Design the wheel-side gear of an open worm drive for a toy car, ratio 42:1.

The worm is nylon, single start, module 0.5, 20 degrees, with a 5 mm pitch diameter and thread gaps 0.13 mm wider than half the pitch. Its axis is square to the axle and 13 mm away. Take the plane through the worm's axis, square to the axle, as zero, with plus toward the car's middle. The gear's rim turns in a chassis slot from -1.5 to +1.5 mm, and the axle floats 0.2 mm each way. The nearest bearing on the plus side starts at +9.8 mm.

The steel axle is 2 mm, knurled to 2.06 mm from -0.3 to +4.8 mm. Its 2.5 mm shoulder ends at -0.75 mm with a 45 degree cone, and the gear is pressed against it from the plus side. Centres may vary from 0.1 mm closer to 0.3 mm wider. Stall torque is 51 N mm. Annual quantity: 200,000.

At 42:1 with a single-start worm the gear has 42 teeth, 22 mm over the tips. The teeth are straight, so the mould opens without turning; the small loss of fit to the worm's 5.7 degree lead is taken up in backlash. The roots are cut 1.4 modules deep, which leaves 0.2 mm of clearance, and 0.1 mm when the centres close up.

The rim is 1.6 mm thick and keeps 0.5 mm from the slot's sides with the axle's float. At stall a tooth carries 51 / 10.5 = 4.9 N, or about 16 MPa in bending, which acetal bears.

A rim that thin would grip the axle poorly, so a hub extends the bore to 6.1 mm and covers the whole knurl. The hub is shaped as a 10-tooth pinion that drives nothing. The bore is 1.99 mm, and its 0.3 mm lead-in seats on the shoulder's cone. Two gates are sunk 0.2 mm into the flat face.

CAD program (CadQuery, mm):

```python
"""Gear. Flat face on z = 0, which is -0.8 mm in the brief, with +z toward the car's middle; the idle pinion serves as the hub."""

import math
import cadquery as cq

MODULE, PRESSURE_ANGLE = 0.5, 20
TOOTH_PITCH = math.pi * MODULE
GEAR_TEETH, GEAR_T = 42, 1.6
PINION_TEETH, PINION_L = 10, 4.5
GEAR_BACKLASH = 0.05
DEDENDUM, PINION_DEDENDUM = 1.4 * MODULE, 1.25 * MODULE
GATE_R, GATE_DIMPLE_D, GATE_DIMPLE_H = 5.5, 1.6, 0.2  # two sunk gates in the gear's flat face
AXLE_D = 2
PRESS_BORE = AXLE_D - 0.01  # only the knurl's crests bite, which stretches the acetal by 1 %
LEAD_IN = 0.3


def spur_outline(teeth, dedendum):
    """Involute teeth, with one tooth on +x."""
    pitch_r = MODULE * teeth / 2
    base_r, root_r, tip_r = pitch_r * math.cos(math.radians(PRESSURE_ANGLE)), pitch_r - dedendum, pitch_r + MODULE
    foot_r = root_r + MODULE / 4  # the flank ends here, and a round root follows
    start_r = max(base_r, foot_r)
    middle_r = (start_r + tip_r) / 2

    def involute(r):
        angle = math.acos(min(base_r / r, 1))
        return math.tan(angle) - angle

    def polar(r, tooth, offset=0):
        angle = 2 * math.pi * tooth / teeth + offset
        return r * math.cos(angle), r * math.sin(angle)

    def flank(r, tooth, side):
        half = (TOOTH_PITCH / 2 - GEAR_BACKLASH) / (2 * pitch_r) + involute(pitch_r) - involute(r)
        return polar(r, tooth, side * half)

    outline = cq.Workplane("XY").moveTo(*flank(foot_r, 0, -1))
    for tooth in range(teeth):
        if start_r > foot_r:
            outline = outline.lineTo(*flank(start_r, tooth, -1))
        outline = (
            outline.threePointArc(flank(middle_r, tooth, -1), flank(tip_r, tooth, -1))
            .threePointArc(polar(tip_r, tooth), flank(tip_r, tooth, 1))
            .threePointArc(flank(middle_r, tooth, 1), flank(start_r, tooth, 1))
        )
        if start_r > foot_r:
            outline = outline.lineTo(*flank(foot_r, tooth, 1))
        outline = outline.threePointArc(polar(root_r, tooth + 0.5), flank(foot_r, tooth + 1, -1))
    return outline.close()


def bore_section(diameter, length):
    """Half section of a bore along z, with a lead-in at each mouth."""
    r = diameter / 2
    return (
        cq.Workplane("XZ")
        .polyline([(0, 0), (r + LEAD_IN, 0), (r, LEAD_IN), (r, length - LEAD_IN), (r + LEAD_IN, length), (0, length)])
        .close()
    )


wheel, pinion = spur_outline(GEAR_TEETH, DEDENDUM), spur_outline(PINION_TEETH, PINION_DEDENDUM)
bore = bore_section(PRESS_BORE, GEAR_T + PINION_L).revolve(360, (0, 0), (0, 1))
dimples = (
    cq.Workplane("XY")
    .pushPoints([(GATE_R, 0), (-GATE_R, 0)])
    .circle(GATE_DIMPLE_D / 2)
    .extrude(GATE_DIMPLE_H)
)
gear = (
    wheel.extrude(GEAR_T)
    .union(pinion.extrude(GEAR_T + PINION_L))
    .cut(bore)
    .cut(dimples)
)

result = gear
```
